This ring holds two thrusters to an ROV's Ø140 mm pressure tube, which may not be drilled. From its axis, each thruster's shoe has its flat back 76.5 mm out, from 40.5 mm below to 17 mm above, 40 mm long; with a V-groove, a 3 mm hook on top, and two M4 screws 13 mm apart, 80.5 mm out and 36 mm below, that rise inward at 35°. Each thruster gives up to 45 N either way, 134 mm out. Trim plates hang 62 mm below on M4 screws 64 mm out and 20 mm apart, and cable clips need M4 threads on the flanks, 52 mm below and 24 mm apart. A driver must reach M4 button screws in the tube at 30° either side of straight down, 13 mm from the ring's middle. The ground is 90 mm below. Water at 0 to 40 °C; 40 a year.

The tube can't be drilled, so the ring has to hold by friction. It is a split hoop, Ø160 × 40 mm, with two M4 pinch bolts below and a rubber strip in a groove of its bore. The strip acts as the spring, so the grip doesn't depend on stiff plastic. I estimate 480 N round the hoop. With a friction of 0.4 that holds 2π × 480 × 0.4 = 1.2 kN, or 84 N·m about the tube; two opposed thrusters give 12 N·m.

I print it in ASA, lying on its side, so the hoop load runs along the layers. The groove's flanks slope at 45° and need no support.

Each flank is a flat bed under an overhanging lip. The shoe hooks up behind the lip, a 2 mm V-rib locates it along the hull, and its slanted screws pull into heat-set inserts. Plates and clips get M4 inserts too. Holes of 8.5 mm let a driver and the 7.6 mm screw heads through. The pinch lugs end 89.5 mm below the axis, just off the ground.

The part in CadQuery (millimetres):

```python
"""Stern clamp ring. The origin lies on the tube's axis, in the ring's middle: x points to port, y up and z along the hull.
Constants named _Y are distances out from the axis (along x), those named _Z are heights (along y)."""

import math
import cadquery as cq

SIDES = (-1, 1)  # starboard, port
CLEAR = {2: 2.4, 2.5: 2.9, 3: 3.4, 4: 4.5, 5: 5.5}
INSERT_D, M4_INSERT_D, INSERT_L, LONG_INSERT_L = 4, 5, 6, 8  # heat-set inserts, M3 and M4
EDGE = 0.5
PRINT_PLAY = 0.3
TUBE_D = 140
LOCK_IN = 7
LOCK_ANGLES = (240, 300)
RING_D, RING_BORE, RING_W, RING_ROUND = 160, 140.3, 40, 2.5
PYLON_Y, PYLON_TOP, PYLON_ROUND, PYLON_BED = 83, 22, 4, 76.5
SHOE_TOP = 15
SHOE_HOOK = 3
SHOE_SCREW_AT, SHOE_SLANT, SHOE_PITCH, SHOE_GRIP = (80.5, -36), 35, 13, 7  # the screws slant down, so that a driver passes duct and nose cone
KEY_H, KEY_ENDS = 2, (-28, 10)  # a V-rib locates each shoe along the hull
MOUNT_ANGLE, MOUNT_PITCH, MOUNT_INSERT_R = 42, 10, 71  # three accessory holes on each shoulder
PINCH_Z, PINCH_HALF, PINCH_SLIT, PINCH_PITCH, PINCH_BOTTOM = -84.5, 10, 3, 20, -89.5
LINER_W = 8
LINER_T = 3
LINER_SQUEEZE = 0.5
LUG_HOLE_DEPTH = 25
STERN_LUG_Z = -62
STERN_PLATE_Y = 64
STERN_PLATE_PITCH = 20
CLIP_SCREW_Z = -52
CLIP_PITCH = 24


def polar(r, angle):
    return r * math.cos(math.radians(angle)), r * math.sin(math.radians(angle))


def radial(angle):
    """A workplane on the axis whose z points away from it and whose x runs along the hull."""
    return cq.Workplane(cq.Plane(origin=(0, 0, 0), xDir=(0, 0, 1), normal=(*polar(1, angle), 0)))


def pylons(bottom):
    return (
        cq.Workplane("XZ", origin=(0, PYLON_TOP, 0))
        .rect(2 * PYLON_Y, RING_W)
        .extrude(PYLON_TOP - bottom)
        .edges("|Y")
        .fillet(PYLON_ROUND)
    )


def shoe_keys(high, bottom, top):
    return (
        cq.Workplane("XZ", origin=(0, top, 0))
        .rarray(2 * PYLON_BED, 1, 2, 1)
        .polygon(4, 2 * high)
        .extrude(top - bottom)
    )


def clamp_ring(lug_y, lug_z, lug_pitch):
    """The rubber liner is the clamp's spring. The pinch screws are drawn up until the slit has closed from 6 to 3 (0.2 N m over the lock nuts' drag):
    480 N round the hoop, a fifth more or less from 0 to 40 C, 5 MPa under the washers, and a hold of over 1 kN along the wet tube."""
    half = RING_W / 2
    bore, bed, flat = RING_BORE / 2, TUBE_D / 2 + LINER_T - LINER_SQUEEZE, LINER_W / 2 + EDGE

    ring = (
        cq.Workplane("XY")
        .circle(RING_D / 2)
        .extrude(half, both=True)
        .edges("%CIRCLE")
        .fillet(RING_ROUND)
        .union(pylons(lug_z))
    )

    # the bed of a thruster shoe, under a lip that it hooks behind; the ballast lug lies below
    shoe_bed = (
        cq.Workplane("XY")
        .polyline([
            (PYLON_BED, lug_z),
            (PYLON_Y, lug_z),
            (PYLON_Y, SHOE_TOP + PRINT_PLAY),
            (PYLON_BED + SHOE_HOOK - PRINT_PLAY, SHOE_TOP + PRINT_PLAY),
            (PYLON_BED, SHOE_TOP + SHOE_HOOK),
        ])
        .close()
        .extrude(half, both=True)
    )
    ring = ring.cut(shoe_bed).cut(shoe_bed.mirror("YZ"))
    ring = ring.union(shoe_keys(KEY_H, *KEY_ENDS))

    pinch_block = cq.Workplane("XY", origin=(0, (PINCH_BOTTOM - bore) / 2, 0)).box(2 * PINCH_HALF, -bore - PINCH_BOTTOM, RING_W)
    ring = ring.union(pinch_block)

    groove = [(bore, bore - bed - flat), (bed, -flat), (bed, flat), (bore, flat + bed - bore)]  # for the liner
    tube = (
        cq.Workplane("XZ")
        .polyline([(0, -half), (bore + 1, -half), (bore, 1 - half), *groove, (bore, half - 1), (bore + 1, half), (0, half)])
        .close()
        .revolve(360, (0, 0, 0), (0, 1, 0))
    )
    slit = cq.Workplane("XY", origin=(0, PINCH_BOTTOM / 2, 0)).box(PINCH_SLIT, -PINCH_BOTTOM, RING_W)
    pinch_holes = (
        cq.Workplane("YZ", origin=(0, PINCH_Z, 0))
        .rarray(1, PINCH_PITCH, 1, 2)
        .circle(CLEAR[4] / 2)
        .extrude(PINCH_HALF, both=True)
    )
    ring = ring.cut(tube).cut(slit).cut(pinch_holes)

    for s in SIDES:
        x, y = SHOE_SCREW_AT
        out, up = polar(1, -SHOE_SLANT)
        shoe_screws = (
            cq.Workplane(cq.Plane(origin=(s * x, y, 0), xDir=(0, 0, 1), normal=(s * out, up, 0)))
            .rarray(SHOE_PITCH, 1, 2, 1)
            .circle(M4_INSERT_D / 2)
            .extrude(-(SHOE_GRIP + INSERT_L + 1))
        )
        ring = ring.cut(shoe_screws)

    for angle in (MOUNT_ANGLE, 180 - MOUNT_ANGLE):
        holes = radial(angle).rarray(MOUNT_PITCH, 1, 3, 1).circle(CLEAR[3] / 2).extrude(RING_D)
        inserts = radial(angle).rarray(2 * MOUNT_PITCH, 1, 2, 1).circle(INSERT_D / 2).extrude(MOUNT_INSERT_R + INSERT_L)  # inserts go in from the bore
        ring = ring.cut(holes).cut(inserts)

    for angle in LOCK_ANGLES:  # reach to the button screws in the tube
        ring = ring.cut(radial(angle).rarray(2 * (half - LOCK_IN), 1, 2, 1).circle(8.5 / 2).extrude(RING_D))

    for d, depth in ((M4_INSERT_D, LONG_INSERT_L + 1.5), (CLEAR[4], LUG_HOLE_DEPTH)):
        lug_holes = (
            cq.Workplane("XZ", origin=(0, lug_z, 0))
            .rarray(2 * lug_y, lug_pitch, 2, 2)
            .circle(d / 2)
            .extrude(-depth)
        )
        ring = ring.cut(lug_holes)
    return ring


ring = clamp_ring(STERN_PLATE_Y, STERN_LUG_Z, STERN_PLATE_PITCH)
for s in SIDES:  # for the cable clips
    clip_holes = (
        cq.Workplane("YZ", origin=(s * PYLON_BED, CLIP_SCREW_Z, 0))
        .rarray(1, CLIP_PITCH, 1, 2)
        .circle(M4_INSERT_D / 2)
        .extrude(-s * (INSERT_L + 1))
    )
    ring = ring.cut(clip_holes)

result = ring
```
